In a clean bench, air leaves the filter at about 1,270 m³/h and crosses the work space. This panel stands in front of the filter, keeps hands and splashes off it and must pass the air evenly.

Datum: panel centre, x right, y up, in mm.

- Side walls at x ±850; ceiling at y 289; worktop kerb at y −289.
- Eight posts behind it, 14 across, tapped M4: x 0 and ±816 at y 222 and −258; x ±828 at y −18. The screws have 18 mm caps.
- Open area 35 to 50%, spread over the whole face.
- Fingers must not reach through.
- Wiped with 70% ethanol and removed for cleaning.
- 400 a year, without a special press tool.

Evenness and wiping settle the material: one sheet of 304, 1 mm thick, polished, with one pattern from edge to edge. A turret punch makes it with a single standard slot tool.

The slots are 6 × 20 mm at 12 × 24 mm pitch, 141 across and 23 high. That opens 120 / 288 = 42% of the pattern. The 3,243 slots give 0.39 m², so the air passes them at about 0.9 m/s. Webs of 6 and 4 mm are well over the sheet's thickness, so the punch does not tear them.

The pitch also suits the posts. Each one lies behind a slot, so the M4 screws pass through the pattern, no extra holes are needed, and the 18 mm caps bridge the slots.

The sheet measures 1,696 × 576 mm: 2 mm clear of each wall and 1 mm clear at top and bottom.

CAD program (build123d, mm):

```python
"""Diffuser."""

from build123d import *

WIDTH = 1800
POST_W = 50
INNER_X = WIDTH / 2 - POST_W
DIFFUSER_T = 1
DIFFUSER_W = 2 * INNER_X - 4
DIFFUSER_H = 576
PERF = (6, 20)
PERF_PITCH = (12, 24)
PERF_COUNT = (141, 23)

with BuildSketch() as blank:
    Rectangle(DIFFUSER_W, DIFFUSER_H)
holes = [Wire.make_rect(*PERF, Plane(place)) for place in GridLocations(*PERF_PITCH, *PERF_COUNT)]

result = Solid.extrude(Face(blank.wire(), holes), (0, 0, DIFFUSER_T))
```
